- An inner wall of a welded column: it continues the back wall of a cantilever beam, and carries electrical gear on its rear.
- Datum: x = 0 in the column's middle, z = 0 on its base plate.
- Side walls at x = -148 and 154; top plate at z = 454.
- The beam, a 300 mm box with 6 mm walls, meets the column from z = 160 up.
- Load: braking pulls or pushes the wall along x with 6.5 kN.
- Gear, width x height: servo drive 70 x 170, two contactors 45 x 80, two breakers 36 x 85. Each has M4 ears 7 above and below. An M6 earth stud is needed too.
- It is reached from behind through a doorway, x = ±118, z = 32 to 422.
- Eight lines of up to 10 mm pass forward into the beam.
- Three a year.

The wall is 6 mm S235 like the beam's, so the pull runs straight on from one to the other. It fills the column, 302 x 454 mm, and is welded in.

The lines need a way through, and that is the weak section. The opening is 100 x 70 mm with 20 mm corners. Over the beam's height it leaves 224 mm of plate: 6500 / (224 x 6) = 5 N/mm². It lies above the servo drive and beside the breakers, where no gear covers it.

All the gear stands within 105 mm of the middle, inside the doorway, so each piece comes straight out. The contactors sit beside the drive with the breakers above them, in the order in which the power flows.

Six millimetres hold M4 for one and a half diameters, so the ears screw straight into the wall. The outline is laser-cut; the threads are drilled and tapped.

The part in build123d (millimetres):

```python
"""Column bulkhead."""

from build123d import *

GREY_BOX_Z = 1045
SERVO_DRIVE, CONTACTOR, BREAKER = (70, 170, 170), (45, 80, 90), (36, 85, 70)
COLUMN_GEAR = [(SERVO_DRIVE, -70, 200), (CONTACTOR, 10, 160), (CONTACTOR, 70, 160), (BREAKER, 40, 330), (BREAKER, 85, 350)]
EAR = 7
COLUMN_EARTH = (105, 255)
BEAM_BOX = (300, 300, 6)
BEAM_Z = 995
BEAM_TOP = BEAM_Z + BEAM_BOX[1] / 2
COLUMN_W = 320
SKIN_T, ROOT_T, COLUMN_BASE_T = 6, 12, 16
SADDLE_TOP = 663
SADDLE_PAD = (70, 520, 6)
WALL_LOW = SADDLE_TOP + SADDLE_PAD[2] + COLUMN_BASE_T
WALL_H = BEAM_TOP - SKIN_T - WALL_LOW
COARSE = {3: 0.5, 4: 0.7, 5: 0.8, 6: 1, 8: 1.25, 10: 1.5, 12: 1.75, 16: 2}
FRONT = (0, -1, 0)
CUT = Mode.SUBTRACT
HOLE_TABLE = []  # every hole that is drawn, for the programs


def block(xs, ys, zs, mode=Mode.ADD):
    """A box between limits; a single number is a size about the origin."""
    spans = [sorted(s) if isinstance(s, tuple) else (-s / 2, s / 2) for s in (xs, ys, zs)]
    with Locations(tuple(a for a, _ in spans)):
        Box(*(b - a for a, b in spans), align=Align.MIN, mode=mode)


def rounded(plane, width, height, radius, thickness, mode=Mode.ADD):
    with BuildSketch(plane.offset(-thickness / 2)) as outline:
        RectangleRounded(width, height, radius)
    extrude(outline.sketch, thickness, dir=plane.z_dir, mode=mode)


def holes(d, points, way, depth, blind=False, sink=0, **how):
    """Holes from points along a way. A blind one ends in the drill's point, under a thread after three pitches of core."""
    r = d / 2
    half = [(0, 0), (sink / 2, 0), (r, sink / 2 - r)] if sink else [(0, 0), (r, 0)]
    half.append((r, depth))
    if blind and "pitch" in how:
        r = core(d, how["pitch"]) / 2
        half += [(r, depth), (r, depth + 3 * how["pitch"])]
    half.append((0, half[-1][1] + (0.6 * r if blind and not how.get("flat") else 0)))
    drill = Solid.revolve(Face(Wire.make_polygon([(a, 0, b) for a, b in half])), 360, Axis.Z)
    add([drill.moved(Plane(p, z_dir=way).location) for p in points], mode=CUT)
    HOLE_TABLE.extend(dict(d=d, at=Vector(p), way=Vector(way), depth=depth, blind=blind, sink=sink, **how) for p in points)


def tapped(m, points, way, depth, blind=False, pitch=None):
    holes(m, points, way, depth, blind, pitch=pitch or COARSE[m])


def core(m, pitch):
    return round(m - pitch + 0.01, 1)


def row(pitch, count):
    return [pitch * (k - (count - 1) / 2) for k in range(count)]


def ears(gear):
    return row(gear[1] + 2 * EAR, 2)


with BuildPart() as wall:
    block((ROOT_T - COLUMN_W / 2, COLUMN_W / 2 - SKIN_T), SKIN_T, (0, WALL_H))
    tapped(4, [(x, SKIN_T / 2, z + dz) for gear, x, z in COLUMN_GEAR for dz in ears(gear)], FRONT, SKIN_T)
    tapped(6, [(COLUMN_EARTH[0], SKIN_T / 2, COLUMN_EARTH[1])], FRONT, SKIN_T)
    rounded(Plane.XZ.shift_origin((-50, 0, GREY_BOX_Z - WALL_LOW)), 100, 70, 20, SKIN_T, CUT)

result = wall.part
```
